- Toothed arc that tilts the cradle of a 7 t welding positioner.
- Datum: the tilt axis, and the machine's middle plane for widths.
- Meshes with a 30-tooth pinion, module 6, 20°, at 708 mm centres. The pinion's teeth lie from 419 to 514.
- The pinion meets the arc 67° to one side of its middle at one end of travel and 68° to the other at the other end. Allow 1.5° more for overrun.
- It is welded onto a web of 555 radius, lying from 460 to 485, whose edges are at ±72.5°.
- A flat guard covers the outer side, from 520 outward, held by seven M6 screws at radius 575, 22.5° apart.
- Tooth force 71 kN rated, 107 peak, reversing, slow.
- Made 12 times a year.

At 708 mm centres the full wheel would have 2 × 708 / 6 − 30 = 206 teeth, but only 145° of it is needed. The arc ends with the web at ±72.5°, which leaves 3° of teeth past the pinion's centre line even after overrun.

A ring cut from plate would waste most of it. I roll 42CrMo4 flat bar while soft and weld it to the web. Welded cold, this steel would crack beside the seam, so the joint is preheated to about 300 °C, and the arc then cools slowly and is stress-relieved. It is hobbed only then, so that welding can't spoil the pitch. The teeth are hardened one by one by induction, which heats little of the arc at a time.

The rim is 90 wide, from 430 to 520, and shares 84 with the pinion. At rated load one tooth loaded at its tip would see about 305 MPa at its root. From the 555 radius to the root there are 55 mm of solid metal, which also hold the guard's seven threads, 16 deep.

The model, in build123d:

```python
"""Sector rim. The tilt axis is z, and +x runs through the arc's middle; z = 0 is the inner face, 430 from the machine's middle plane."""

from collections import namedtuple
from math import acos, atan2, cos, degrees, hypot, pi, radians, sin, tan
from build123d import *

Bore = namedtuple("Bore", "d depth tapped", defaults=(None, False))


def polar(radius, angle, centre=(0, 0)):
    return centre[0] + radius * cos(radians(angle)), centre[1] + radius * sin(radians(angle))


PITCH = {3: 0.5, 4: 0.7, 5: 0.8, 6: 1, 8: 1.25, 10: 1.5, 12: 1.75, 16: 2, 20: 2.5, 24: 3, 30: 3.5}  # ISO 261
CORE = {3: 2.5, 4: 3.3, 5: 4.2, 6: 5, 8: 6.8, 10: 8.5, 12: 10.2, 16: 14, 20: 17.5, 24: 21, 30: 26.5}
MODULE, PRESSURE_ANGLE, BACKLASH = 6, 20, 0.4
HOB_TIP = MODULE / 4
SECTOR_TEETH = 206
SECTOR_HALF = 72.5
EDGE_HOLE = Bore(6, 16, True)
RIM_IN = 555
RIM_W = 90
GUARD_R = 645
GUARD_SCREWS = [polar(575, 22.5 * k) for k in range(-3, 4)]


def radial(*points):
    """A sketch of (radius, z) points, to be revolved about z."""
    with BuildSketch(Plane.XZ) as sketch:
        Polygon(*points, align=None)
    return sketch.sketch


def drill_depth(hole):
    return hole.depth + 4 * PITCH[hole.d] * hole.tapped


def drill(hole, *places):
    """Holes into the face at each place, along its -z. A blind thread has its core hole and the drill's point below it."""
    r = hole.d / 2
    if hole.depth is None:
        with Locations(*places):
            Hole(r)
        return
    core, deep = CORE[hole.d] / 2, drill_depth(hole)
    shape = radial((0, 2), (r, 2), (r, -hole.depth), (core, -hole.depth), (core, -deep), (0, -deep - core * tan(radians(31))))
    with Locations(*places):
        add(Solid.revolve(shape.face(), 360, Axis.Z), mode=Mode.SUBTRACT)


def level(points, z):
    return [(x, y, z) for x, y in points]


def gear_sketch(teeth):
    """A whole wheel of involute teeth, one of them on +x."""
    pitch_r, alpha, step = MODULE * teeth / 2, radians(PRESSURE_ANGLE), 360 / teeth
    top, depth, thick = pitch_r + MODULE, 1.25 * MODULE - HOB_TIP, pi * MODULE / 2 - BACKLASH
    land = (pi * MODULE - thick) / 2 - depth * tan(alpha) - HOB_TIP / cos(alpha)

    def involute(r):
        return tan(a := acos(pitch_r * cos(alpha) / r)) - a

    def root(lean):
        """(radius, angle) of the fillet that the hob's rounded tip leaves."""
        x, y = depth * tan(lean) + HOB_TIP * sin(lean), pitch_r - depth - HOB_TIP * cos(lean)
        return hypot(x, y), step / 2 - degrees(atan2(x, y) - (depth * tan(lean) - land) / pitch_r)

    flank = [root(radians(a)) for a in (0, 20, 40, 55, 65, 90 - PRESSURE_ANGLE)]
    radii = [flank[-1][0] + (top - flank[-1][0]) * (k / 5) ** 1.3 for k in range(1, 6)]
    flank += [(r, degrees(thick / 2 / pitch_r + involute(pitch_r) - involute(r))) for r in radii]
    with BuildLine() as tooth:
        for s in (1, -1):
            Spline(*[polar(r, s * a) for r, a in flank])
        CenterArc((0, 0), top, -flank[-1][1], 2 * flank[-1][1])
        CenterArc((0, 0), *flank[0], step - 2 * flank[0][1])
    return Face(Wire([edge.rotate(Axis.Z, k * step) for k in range(teeth) for edge in tooth.edges()]))


def arc_sketch(inner, outer, half_angle):
    with BuildSketch() as sketch:
        with BuildLine():
            for r in (inner, outer):
                CenterArc((0, 0), r, -half_angle, 2 * half_angle)
            for a in (half_angle, -half_angle):
                Line(polar(inner, a), polar(outer, a))
        make_face()
    return sketch.sketch


with BuildPart() as rim:
    with BuildSketch():
        add(gear_sketch(SECTOR_TEETH))
        add(arc_sketch(RIM_IN, GUARD_R, SECTOR_HALF), mode=Mode.INTERSECT)
    extrude(amount=RIM_W, dir=(0, 0, 1))
    drill(EDGE_HOLE, *level(GUARD_SCREWS, RIM_W))

result = rim.part
```
